Each sorted coin value drops into its own bin, which the user pulls out, empties and pushes back. There are eight in the machine, so 160,000 a year.

Measure radii from the machine's axis and heights from the shelf.
- Bins stand side by side at 21° pitch. On each dividing line the shelf has a guide, 5 mm high and 2.4 mm thick.
- A stop arc, 6 mm high, has its outer face at radius 83.2 mm. Above it, there is room in to radius 75 mm.
- The shelf ends at radius 152 mm. Bins may reach 185 mm.
- Coins fall from an outlet between radius 86 and 114 mm, 84 mm up.

The heaviest load is two-euro coins, 8.5 g and about 1.9 cm³ each when heaped. At least 100 must fit; allow 11 N. A loaded bin must stand on the shelf by its own weight.

A hundred two-euro coins need 190 cm³. A wedge-shaped tub, 79 mm high and reaching from 82 to 172 mm, holds about 270 cm³ and passes 5 mm under the outlet.

At 160,000 a year it suits a multi-cavity injection mould. Polystyrene is cheap and stiff enough for 1.6 mm walls. All sides taper 1°, which frees the tub from the mould and also opens room at the floor for the guides. At the rim neighbouring bins stand 1 mm apart.

The front overhangs the shelf by 20 mm at the rim, so fingers can reach under it. The middle of the tub's area lies near radius 132 mm, 20 mm inside the shelf's edge, so an evenly filled bin doesn't tip. Outside, corners are rounded to 6 mm and the floor's edge to 3 mm. Inside, that leaves 4.4 mm and 1.4 mm, which lets coins slide out when it is emptied.

The model, in CadQuery:

```python
"""Bin."""

from math import asin, cos, radians, sin, tan
import cadquery as cq

DRAFT = 1
BIN_PITCH = 21
BIN_R = (82, 172)
BIN_TOP = 101
BIN_WALL = 1.6
BIN_GAP = 1
DECK = 22


def sector(inset):
    r0, r1 = BIN_R[0] + inset, BIN_R[1] - inset
    gap = BIN_GAP / 2 + inset
    y0 = r0 * tan(half) - gap / cos(half)
    a = half - asin(gap / r1)
    x1, y1 = r1 * cos(a), r1 * sin(a)
    return (
        cq.Sketch()
        .segment((-r0, -y0), (-r0, y0))
        .segment((-x1, y1))
        .arc((-x1, y1), (-r1, 0), (-x1, -y1))
        .close()
        .assemble()
        .vertices()
        .fillet(6 - inset)
    )


def tapered(plan, z, height, angle=DRAFT):
    """A plan at level z that narrows as it hangs by height."""
    plane = cq.Plane(origin=(0, 0, z), xDir=(1, 0, 0), normal=(0, 0, -1))
    return cq.Workplane(plane).placeSketch(plan).extrude(height, taper=angle)


half, height = radians(BIN_PITCH / 2), BIN_TOP - DECK
tub, cavity = (
    tapered(sector(inset), height, height - inset)
    .faces("<Z")
    .edges()
    .fillet(3 - inset)
    for inset in (0, BIN_WALL)
)

result = tub.cut(cavity)
```
